- Bearing piece on top of the inner end of a telescopic slide, which hangs out of a lifting beam like a cantilever.
- Datum: the slide's inner end.
- Sits on a 65 mm square tube with 7 mm corner radii and is welded to it. The beam's roof is nominally 3 mm above it and varies with the tube.
- Pressed up against the roof with 7.5 kN at full stroke; slides along it, greased, when set by hand.
- Also ends the stroke. A round peg, 16 mm across, reaches down from the roof to 0.4 mm above the slide. At full stroke its centre is 21 mm from the datum.
- Bearing should extend to the very end of the slide, for the longest lever.
- Quantity: 400 a year.

Two jobs share one spot: the pad has to bear on the roof where the peg also comes down. I make it a fork. Its two prongs, 16 mm wide, pass either side of the peg, and the bridge between them meets it.

The slot is 18 mm wide, 1 mm clear on each side of the peg. The bridge is 13 mm, since the peg's near side stands at 21 - 8 = 13 mm at full stroke. The whole is 50 x 50 mm, on the flat of the tube and flush with its end. That leaves about 1,830 mm² of face, or 4.1 MPa on average under 7.5 kN, so S235 will do.

The outline is laser-cut from sheet picked for the batch of tube: 3 mm as a rule, thicker where the roof stands more than 3.3 mm above the slide. The thickness is what matters, so it is ground to 2.7 mm or whatever its own beam needs. With 0.3 mm of play over a 250 mm overlap, a load 0.8 m outside droops by about 1 mm.

The part in CadQuery (millimetres):

```python
"""Tail pad. A fork: its prongs bear on the roof either side of the stop screw, and its bridge meets the screw."""

import cadquery as cq

SLIDE_TAIL = 2
STOP_X = 403
STOP_NOSE = 16
STROKE = 380
TAIL_PAD, TAIL_PAD_T, TAIL_FORK = 50, 2.7, STOP_NOSE + 2  # it carries the moment and is ground to fit its beam
TAIL_BRIDGE = STOP_X - STOP_NOSE / 2 - STROKE - SLIDE_TAIL

fork = (
    cq.Workplane("XY", origin=(TAIL_BRIDGE, 0, 0))
    .box(TAIL_PAD, TAIL_FORK, TAIL_PAD_T, centered=(False, True, False))
    .edges("|Z")
    .fillet(2)
)

pad = (
    cq.Workplane("XY")
    .box(TAIL_PAD, TAIL_PAD, TAIL_PAD_T, centered=(False, True, False))
    .edges("|Z")
    .fillet(2)
    .cut(fork)
)

result = pad
```
